An arc lamp's brass end caps are held on its quartz arms by spring fingers, and something has to keep those fingers closed, cold and hot.

Take the fingers' tips as datum. There are eight, 18 mm long, 23 mm across outside when relaxed and 20.6 mm inside. They lie over graphite tape on a 19.4 mm arm, and the tape spreads them to about 23.4 mm at the tips. Closed to just under 23 mm, they squeeze the tape from 1 to 13 mm behind the tips, and it pushes back at about 3 MPa.

The part waits on the arm, on the bulb side of the tips, while the cap is slid on and aligned. It is then pushed over the fingers by a jig. The arm is straight for 14.4 mm there. At one end of the lamp, a thin starting wire is also soldered to the part's bulb-side face, 13 mm from the axis.

The temperature rise is 200 K. Quantity: 4,000 a year.

Heat is the main risk, because the quartz hardly grows and whatever closes the fingers does. Over 200 K a steel ring of this size opens by 11.5 × 12e-6 × 200 = 0.03 mm a side; brass would open by 0.05 mm. I choose mild steel, nickel plated.

The bore is 22.93 mm, a press fit on 23 mm fingers. It opens to 23.7 mm at the entry, over 1.5 mm of length, to catch tips spread to 23.4 mm. It is 13 mm deep, so it covers all of the tape. An inner lip meets the tips and stops the push. Overall length is 13.8 mm, which fits the waiting space on the arm.

The wall is 0.93 mm, and the tape's pressure stresses it to about 3 × 11.5 / 0.93 = 37 MPa. A 28.5 mm flange gives the jig a face to push on and the wire a place to be soldered.

The collar is turned from tube in one chucking. At 4,000 a year a drawing tool would hardly pay.

The model, in CadQuery:

```python
"""Collar. Pressed over the cap's fingers, which the tape has spread, until its lip meets their tips: it closes them on the tape."""

import cadquery as cq

shell_d = 23
shell_bore = 20.6
lead_in, lead_in_length = 0.4, 1.5  # at the bore's entry: widening a side, and its length
collar_d, collar_length, flange_d, flange_thick, flange_fillet = 24.8, 13, 28.5, 0.8, 0.5
collar_bore = shell_d - 0.07  # press fit

collar = (
    cq.Workplane("XZ")
    .moveTo(shell_bore / 2, 0)
    .lineTo(shell_bore / 2, -flange_thick)
    .lineTo(flange_d / 2, -flange_thick)
    .lineTo(flange_d / 2, 0)
    .lineTo(collar_d / 2 + flange_fillet, 0)
    .tangentArcPoint((collar_d / 2, flange_fillet), relative=False)
    .lineTo(collar_d / 2, collar_length)
    .lineTo(collar_bore / 2 + lead_in, collar_length)
    .lineTo(collar_bore / 2, collar_length - lead_in_length)
    .lineTo(collar_bore / 2, 0)
    .close()
    .revolve(360, (0, 0), (0, 1))
)

result = collar
```
